- In a robot's rear link, a pin passes through two tapered roller bearings between the jaws of a fork. The pin is bolted to one jaw; this part supports its free end in the other, and sets the bearings' preload.
- Datum: middle plane of the link, y outward.
- Jaw: bore 66 mm, from y = 50 to 80.
- Pin: 54.98 mm, ends at y = 69, with three M10 threads, 22 mm deep, on a 28 mm circle.
- The part pushes on the second bearing's inner ring, 55 mm bore, through a thin seal disc whose outer face is at y = 43.3.
- A shim, nominally 1 mm, sets the preload. It must be changed from outside, and no thrust may spread the fork.
- Load: 40 kN across the pin at this jaw.
- 400 a year; dust and coolant.

A cup does all of this. Its rim presses on the bearing, its wall fills the gap between pin and jaw, and its floor is screwed to the pin's end across the shim. The clamping force runs from sleeve to pin and back through the bearings. The sleeve floats in the jaw, so the fork feels no thrust.

Outside it is 65.96 mm, to slide in the 66 mm bore. The 55 mm bore leaves a wall of 5.5 mm. It runs from y = 43.3 to 90, and its floor starts at y = 70, which leaves the 1 mm for the shim. The floor is 20 mm thick, so the M10 heads sink 10 mm and still clamp 10 mm.

The load presses on the jaw with 40,000 / (66 × 30) = 20 MPa.

It is turned from 42CrMo4. Outside, bore, floor and rim are cut in one chucking, because an error between them would tilt the bearing.

CAD program (build123d, mm):

```python
"""Link sleeve. Its axis is z, which is the brief's y: z = 0 is the middle plane of the link, and z points outward."""

import math
from typing import NamedTuple
from build123d import *

PITCH = {3: 0.5, 4: 0.7, 5: 0.8, 6: 1, 8: 1.25, 10: 1.5, 12: 1.75, 16: 2, 20: 2.5}
TAP_DRILL = {3: 2.5, 4: 3.3, 5: 4.2, 6: 5, 8: 6.8, 10: 8.5, 12: 10.2, 16: 14, 20: 17.5}
CLEAR = {3: 3.4, 4: 4.5, 5: 5.5, 6: 6.6, 8: 9, 10: 11, 12: 13.5, 16: 17.5, 20: 22}
SINK = {5: 10, 6: 11, 8: 15, 10: 18, 12: 20, 16: 26, 20: 33}
POINT = 0.3  # a drill's point, in diameters
SLIP = 0.04
GRIP = 0.012
SEAT_P7 = 0.04
SHIM = 1  # picked from 0.5 to 1.5 at assembly, to set the bearings' preload


def circle(d, count, start=0):
    """Points evenly spaced on a circle."""
    return at_angles(d, [start + 360 * k / count for k in range(count)])


def at_angles(d, angles):
    return [(d / 2 * math.cos(math.radians(a)), d / 2 * math.sin(math.radians(a))) for a in angles]


def up(z):
    return Plane.XY.offset(z)


def steps(z, *runs):
    """A contour of (diameter, z) from z upward; a run is (diameter, end) or a cone (first, last diameter, end)."""
    points = []
    for *sizes, end in runs:
        points += [p for p in ((sizes[0], z), (sizes[-1], end)) if p not in points[-1:]]
        z = end
    return points


def outline(outside, inside=None, edge=0.5):
    """The closed half section of a round piece, its square outer edges chamfered."""
    inside = inside or [(0, outside[0][1]), (0, outside[-1][1])]
    loop = outside + [p for p in inside[::-1] if p not in outside]
    points = []
    for before, corner, after in zip(loop[-1:] + loop, loop, loop[1:] + loop[:1]):
        a, b = (Vector((p[0] - corner[0]) / 2, p[1] - corner[1]) for p in (before, after))
        if edge and corner[0] and a.cross(b).Z < 0 and abs(a.dot(b)) < 1e-6 and min(a.length, b.length) > 2 * edge:
            points += [(corner[0] + 2 * edge * v.X, corner[1] + edge * v.Y) for v in (a.normalized(), b.normalized())]
        else:
            points.append(corner)
    return points


def polygon(points, radius=0):
    turn = sum(a[0] * b[1] - a[1] * b[0] for a, b in zip(points, points[1:] + points[:1]))
    with BuildSketch() as sketch:
        Polygon(*(points if turn > 0 else points[::-1]), align=None)
        if radius:
            fillet(sketch.vertices(), radius)
    return sketch.sketch


def turn(section, plane=Plane.XY, mode=Mode.ADD):
    """Revolves a half section of (diameter, z) about the plane's normal."""
    half = plane.location * (Plane.XZ * polygon([(d / 2, z) for d, z in section]))
    return revolve(half, Axis(plane.origin, plane.z_dir), mode=mode)


class Holes(NamedTuple):
    """Holes that start on a plane. tap and tap through: d is the thread; drill: through; flat and ream: blind; sink: a countersink."""

    plane: Plane
    points: list
    kind: str
    d: float
    depth: float
    sink: float = 0

    def drilled(self):
        """The drill's diameter, and the depth of its tip."""
        if self.kind in ("tap", "tap through"):
            d = TAP_DRILL[self.d]
            return d, round(self.threaded() + 2 * PITCH[self.d] + POINT * d, 1)
        d = self.d - 0.3 * (self.kind == "ream")
        return d, self.depth if self.kind == "flat" else round(self.depth + (0.2 if self.kind == "ream" else 1) + POINT * d, 1)

    def threaded(self):
        return self.depth + 2.5 * PITCH[self.d] * (self.kind == "tap through")

    def section(self):
        d, tip = self.drilled()
        wide = self.threaded() if self.kind.startswith("tap") else self.depth
        foot = [] if self.kind == "flat" else [(d, POINT * d - tip)] + [(d, -wide)] * (d != self.d)
        mouth = [(self.d, (self.d - self.sink) / 2), (self.sink, 0)] if self.sink else [(self.d, 0)]
        return [(0, -tip), *foot, (self.d, -wide), *mouth, (0, 0)]

    def places(self, frame=Location(), lift=0):
        """Where screws sit whose heads bear lift over the holes' mouths."""
        return [frame * self.plane.location * Pos(x, y, lift) for x, y in self.points]

    def threads(self):
        ends = lambda p: [tuple(self.plane.from_local_coords((*p, z))) for z in (0, -self.depth)]
        return [{"male": False, "d": self.d, "pitch": PITCH[self.d], "from": ends(p)[0], "to": ends(p)[1]} for p in self.points]


def bolt_holes(plane, points, size, depth, sunk=0):
    """Clearance holes for screws of that size, with a counterbore or spot face if sunk."""
    return [Holes(plane, points, "flat", SINK[size], sunk)] * bool(sunk) + [Holes(plane, points, "drill", CLEAR[size], depth)]


def cut_away(cutters):
    if cutters:
        add(cutters, mode=Mode.SUBTRACT)


def drill(holes):
    cutters = [turn(hole.section(), mode=Mode.PRIVATE) for hole in holes]
    cut_away([place * cutter for hole, cutter in zip(holes, cutters) for place in hole.places()])


class Bearing(NamedTuple):
    name: str
    bore: float
    outside: float
    width: float
    grams: float
    taper: float = 0
    grip: float = GRIP  # of the outer ring

    def seat(self):
        return self.outside - self.grip

    def journal(self):
        return self.bore + GRIP


LINK_BEARING = Bearing("tapered roller bearing 32011", 55, 90, 23, 560, 2.5, SEAT_P7)
NILOS_T = 0.3
JAW_OUT = 80
LINK_PIN_D = 66
LINK_PIN_FLANGE = (102, 10)
LINK_BEARING_Y = 20
LINK_PIN_TOP, NILOS_Y = JAW_OUT + LINK_PIN_FLANGE[1], LINK_BEARING_Y + LINK_BEARING.width
LINK_PIN_END, LINK_SLEEVE_SINK, LINK_SLEEVE_SCREWS = 69, 10, circle(28, 3)
LINK_SLEEVE = outline(steps(NILOS_Y + NILOS_T, (LINK_PIN_D - SLIP, LINK_PIN_TOP)), steps(NILOS_Y + NILOS_T, (LINK_BEARING.bore, LINK_PIN_END + SHIM), (0, LINK_PIN_TOP)))
LINK_SLEEVE_HOLES = bolt_holes(up(LINK_PIN_TOP), LINK_SLEEVE_SCREWS, 10, LINK_PIN_TOP - LINK_PIN_END - SHIM, LINK_SLEEVE_SINK)
section = LINK_SLEEVE
holes = LINK_SLEEVE_HOLES
notches = ()

with BuildPart() as piece:
    turn(section)
    for notch in notches:
        turn(notch.section(), mode=Mode.SUBTRACT)
    drill(holes)

result = piece.part
```
